At each end of a toy robot's shoulder rod, a visible cap carries the arm, which must hang freely and swing all round. The rod is 1.5 mm steel wire with a knurled end; measured inward from that end, the arm's plate lies from 2.6 to 3.0 mm and has a 2.6 mm hole, and the torso's side begins 7.5 mm in. The arm weighs a gram or two, and 100,000 caps are used a year.

One piece has to grip the rod, act as the arm's pivot and look finished, which suits headed brass: it takes a rolled edge without splitting and needs no coat.

The head is 4.2 mm across and 2.5 mm long, with its outer face flush with the rod's end, so a flat anvil sets the depth. The through bore of 1.46 mm is 0.04 mm tight on the wire.

Behind the head, a 2.4 mm neck passes through the arm's hole with 0.2 mm of play. It is 0.6 mm long for a plate of 0.4 mm, which leaves the arm 0.2 mm of end play. The neck has no shoulder to keep that length, and a rim rolled straight onto the plate could clamp the arm; so the neck's end is rolled over against a forked 0.2 mm shim on the plate, which is then drawn out. The rolled rim is 3.2 mm across, wider than the hole by 0.6 mm. It is formed before the cap goes on the rod.

CAD program (CadQuery, mm):

```python
"""Rod cap, with its rim rolled. z = 0 is the head's inner face and +z points outward; the rod's end comes at z = 2.5."""

import cadquery as cq

BITE = 0.04
ROD_D = 1.5
CAP_D, CAP_L, CAP_NECK, CAP_RIM = 4.2, 2.5, 2.4, 3.2  # pressed on by a flat anvil, which stops on the rod's end
ARM_T = 0.4
ARM_GAP = 0.1
RIM_T = 0.7

lead = 0.15  # lead-in chamfers on both ends
bore = ROD_D - BITE
grip = ARM_T + 2 * ARM_GAP

section = [
    (bore / 2, -grip - RIM_T),
    (CAP_RIM / 2 - lead, -grip - RIM_T),
    (CAP_RIM / 2, -grip - RIM_T + lead),
    (CAP_RIM / 2, -grip),
    (CAP_NECK / 2, -grip),
    (CAP_NECK / 2, 0),
    (CAP_D / 2, 0),
    (CAP_D / 2, CAP_L - lead),
    (CAP_D / 2 - lead, CAP_L),
    (bore / 2, CAP_L),
]

result = cq.Workplane("XZ").polyline(section).close().revolve(360, (0, 0), (0, 1))
```
